- Cover for the encoder at the rear of a small servo motor on a robot's wrist, where hoses and cartons pass close by.
- Datum: the motor's rear face and shaft axis.
- Rear face: 96 mm square, corners cut back to 92 across the diagonals, with a 74 bore in the middle.
- Encoder: 36 across, standing 10 proud of the face; its lead bends over beside it and returns into the bore.
- Threads in the face: four M3, 6 deep, at (±42, ±13).
- Plugs enter the motor's sides just below the face, so nothing may hang over the edge.
- It must be red, so that fitters recognise the encoder end, and must survive knocks.
- Up to 40 °C in the hall, warmer on the motor. 300 a year.

Polycarbonate takes knocks and the motor's warmth, and it is coloured right through, so scratches stay red. At 300 a year the mould must be simple: the cap pulls straight out, without slides.

It follows the motor's outline and stands 25 high with 2 mm walls. That leaves 13 mm above the encoder. The top edge is rounded 8, so a passing hose slides off.

The screws sit close to the edge. Each stands in a well that is open upward and to the side, so the tool can form it in the pull direction. At the bottom is a 4 mm foot with a 3.4 hole, and an M3 × 8 then has 4 mm of thread in the motor. The walls of the wells are 1.4, thinner than the rest, to avoid sink marks. Inside corners there have a 1 mm radius, half the wall, against cracking.

CAD program (build123d, mm):

```python
"""Wrist motor cap."""

import math
from build123d import *

DRAFT = 1.5
CLEAR = {3: 3.4, 4: 4.5, 5: 5.5, 6: 6.6, 8: 9, 10: 11, 12: 13.5, 16: 17.5, 20: 24}
HEAD = {3: 5.5, 4: 7, 5: 8.5, 6: 10, 8: 13, 10: 16, 12: 18}


class Small:
    """Servo motor of axis 4."""

    side, corner, pilot, pilot_h, pcd, screw, plate = 96, 46, 70, 5, 104, 6, 8
    stack_at, stack, bore, gap, coil_d, coil_h, register = 29, 30, 46, 0.5, 68, 9, 74
    tooth, waves, wave_t = 7, 3, 0.4
    web_at, brake_at, brake_h, brake_d, brake_pcd, brake_screw, brake_screw_l = 70, 82, 20, 60, 51, 3, 25
    rear_end, cap_end, cap_wall, cap_screw, socket_at, power_d = 108, 133, 2, 3, 93, 17
    front, rear, seal = (17, 35, 10), (12, 28, 8), (17, 28, 5)  # 6003, 6001
    front_at, rotor_seat, stub_d, stub, key, end_screw, brake_shaft = 4, 19, 14, 20, (5, 5, 10), 4, 11
    collar, front_fit = 5, 0.01  # the front bearing's seat: its length past the ring, and how much smaller than the ring it is bored
    tie, tie_at, tie_l, tie_sunk, lead, amps = 4, (13, 42), 80, 5, 1.8, 12


def lean(depth):
    return abs(depth) * math.tan(math.radians(DRAFT))


def corners_of(length, width):
    return [Pos(x * length / 2, y * width / 2) for x in (-1, 1) for y in (-1, 1)]


def belt(wheels):
    """The face inside a belt laid anticlockwise round wheels (x, y, r); a negative r makes a hollow."""
    normals = [math.atan2(b[1] - a[1], b[0] - a[0]) - math.acos((a[2] - b[2]) / math.dist(a[:2], b[:2])) for a, b in zip(wheels, wheels[1:] + wheels[:1])]
    on = lambda wheel, angle: (wheel[0] + wheel[2] * math.cos(angle), wheel[1] + wheel[2] * math.sin(angle))
    edges = []
    for k, wheel in enumerate(wheels):
        way = math.copysign(1, wheel[2])
        middle = normals[k - 1] + way * (way * (normals[k] - normals[k - 1]) % math.tau) / 2
        edges.append(Edge.make_three_point_arc(on(wheel, normals[k - 1]), on(wheel, middle), on(wheel, normals[k])))
        edges.append(Edge.make_line(on(wheel, normals[k]), on(wheels[(k + 1) % len(wheels)], normals[k])))
    return Face(Wire(edges))


def slab(wheels, z0, z1, mid=None, edge=(4, 4), draft=DRAFT):
    """A cast plate inside a belt, drafted both ways from mid, with rounded edges at z0 and z1."""
    mid = (z0 + z1) / 2 if mid is None else mid
    outline = belt(wheels).moved(Pos(0, 0, mid))
    with BuildPart() as plate:
        for z in (z0, z1):
            if z != mid:
                extrude(outline if z > mid else -outline, abs(z - mid), taper=draft)
        for end, radius in zip((0, -1), edge):
            if radius:
                fillet(plate.faces().sort_by(Axis.Z)[end].edges(), radius)
    return plate.part


def oval(at, span, r):
    return [(at[0] - span / 2, at[1], r), (at[0] + span / 2, at[1], r)]


def octagon(motor, inset=0.0):
    """Corners of a motor's section: a square, cut back at its corners to clear the flange screws."""
    a = motor.side / 2 - inset
    b = (motor.corner - inset) * math.sqrt(2) - a
    return [(a, b), (b, a), (-b, a), (-a, b), (-a, -b), (-b, -a), (b, -a), (a, -b)]


def octagon_wheels(motor, r, inset=0.0):
    return [(x, y, r) for x, y in octagon(motor, inset + r)]


def cap_screws(motor):
    return corners_of(2 * motor.tie_at[1], 2 * motor.tie_at[0])


CAP_FOOT, WELL_WALL = 4, 0.7  # the wells of the screws have this share of the wall


def cap_body(m, wall=0.0):
    """The encoder cap's outside, or with wall its room. The inside corners at the screws' wells are rounded with half the wall."""
    well, h, corner = HEAD[m.cap_screw] / 2 + 1.5 + WELL_WALL * wall, m.cap_end - m.rear_end, m.cap_wall / 2
    with BuildPart() as shell:
        add(slab(octagon_wheels(m, 11 - wall, wall), -wall, h - wall, -wall, (0, 8 - wall), 3))
        for at in cap_screws(m):
            x, y, _ = at.position
            add(slab(oval((x + math.copysign(10, x), y), 20, well + lean(h)), CAP_FOOT if not wall else -2 * wall, h + 1, h + 1, (corner, 0)), mode=Mode.SUBTRACT)
            if wall:
                fillet([edge for edge in shell.edges(Select.NEW) if edge.center().Z > 0], corner)
    return shell.part


m = Small

with BuildPart() as cover:
    add(cap_body(m))
    add(cap_body(m, m.cap_wall), mode=Mode.SUBTRACT)
    with Locations(cap_screws(m)):
        Cylinder(CLEAR[m.cap_screw] / 2, 3 * CAP_FOOT, mode=Mode.SUBTRACT)

result = cover.part
```
